Full litter bins are lifted out of the sweeper by one person, often with wet gloves. Each weighs up to 22 kg. Provide the grip that spans the open top of a bin from side wall to side wall.

The bin is polyethylene with 3 mm walls. Where the grip goes, the inner faces of the walls are 124 mm apart. Each wall has a 6.6 mm hole there for an M6 × 16 screw with a 1.5 mm washer, put in from outside. The thin walls would draw together under load, so the grip must also hold them apart.

Rinsing water, food waste and road salt all get on it. There are three bins to a machine, which makes 300 grips a year.

A round bar is both grip and spacer. At 20 mm in diameter it fills a gloved hand, and its flat ends bear on the walls all round the screws.

Held at the middle, 22 kg gives 216 N × 124 mm / 4 = 6.7 N·m. On a 20 mm bar that is 8.5 MPa, so strength leaves the choice of metal open. Aluminium 6061-T6 stays light and stands up to washing and salt.

The bar is faced to 124 mm on the lathe, then drilled 20 mm deep and tapped M6 for 15 mm at each end. Past washer and wall the screw reaches 11.5 mm into it, nearly two diameters, and does not touch bottom.

The model, in OpenSCAD:

```openscad
// Bin handle. A full bin hangs from it by both side walls, which it keeps apart.

$fn = 96;
eps = 0.01;

BIN_W = 140;
BIN_WALL = 3;
BIN_HANDLE_D = 20;
BIN_GROOVE = [30, 5];
BIN_HANDLE_L = BIN_W - 2 * (BIN_GROOVE[1] + BIN_WALL);
BIN_HANDLE_THREAD = 15;
BIN_HANDLE_DRILL = 20;

d = BIN_HANDLE_D;
length = BIN_HANDLE_L;
thread = 6;
pitch = 1;
thread_depth = BIN_HANDLE_THREAD;
drill_depth = BIN_HANDLE_DRILL;

half = length / 2;
core = (thread - pitch) / 2;

// Threaded hole in the top end of the bar
module threaded_hole() {
    translate([0, 0, half - thread_depth])
        cylinder(d = thread, h = thread_depth + eps);

    // tap drill
    rotate_extrude()
        polygon([
            [0, half - drill_depth],
            [core, half - drill_depth + 0.6 * core],
            [core, half + eps],
            [0, half + eps]
        ]);
}

difference() {
    cylinder(d = d, h = length, center = true);
    threaded_hole();
    mirror([0, 0, 1]) threaded_hole();
}
```
